A printed nylon box ahead of a drone's nose holds the camera's motor controller and must stay dry to IP67 under a flat lid. Its rim measures 41 × 44 mm outside with 2.5 mm corners, and the wall is 1.8 mm thick; the four lid screws stand 17 mm and 18.5 mm from the centre on 7 mm square lands, each inside a round stop of 4.2 mm diameter that holds the lid 1 mm above the rim. What seals that gap is opened now and then for service, and 200 a year are wanted.

A printed rim is slightly rough, and a nylon lid held only at its corners bows if the seal pushes back hard. Soft closed-cell silicone sponge copes with both. At 1.5 mm thick it is squeezed by a third when the lid reaches its stops.

The sponge covers everything the rim offers: a strip 1.8 mm wide along the walls, widening to the 7 mm lands at the corners. A narrower strip would be hard to lay straight. The holes are 4.4 mm, an easy fit on the 4.2 mm stops, which also hold the limp frame in place while the lid goes on. Round each stop at least 1.3 mm of sponge remains, so the seal runs on unbroken outside the screws.

The frame is cut flat from sheet by laser.

The part in CadQuery (millimetres):

```python
"""Lid gasket."""

import cadquery as cq

SPONGE_T = 1.5
STOP_D = 4.2
HOUSING_W = 41
HOUSING_L = 44
HOUSING_WALL = 1.8
LID_BOSS = 7
LID_SCREWS = [(a * (HOUSING_W - LID_BOSS) / 2, b * (HOUSING_L - LID_BOSS) / 2) for a in (1, -1) for b in (-1, 1)]

bosses = (
    cq.Workplane("XY")
    .pushPoints(LID_SCREWS)
    .rect(LID_BOSS, LID_BOSS)
    .extrude(SPONGE_T)
    .edges("|Z")
    .fillet(2.5)
)

opening = (
    cq.Workplane("XY")
    .rect(HOUSING_W - 2 * HOUSING_WALL, HOUSING_L - 2 * HOUSING_WALL)
    .extrude(SPONGE_T)
    .cut(bosses)
)

gasket = (
    cq.Workplane("XY")
    .rect(HOUSING_W, HOUSING_L)
    .extrude(SPONGE_T)
    .edges("|Z")
    .fillet(2.5)
    .cut(opening)
    .faces(">Z")
    .workplane(origin=(0, 0, 0))
    .pushPoints(LID_SCREWS)
    .hole(STOP_D + 2 * 0.1)
)

result = gasket
```
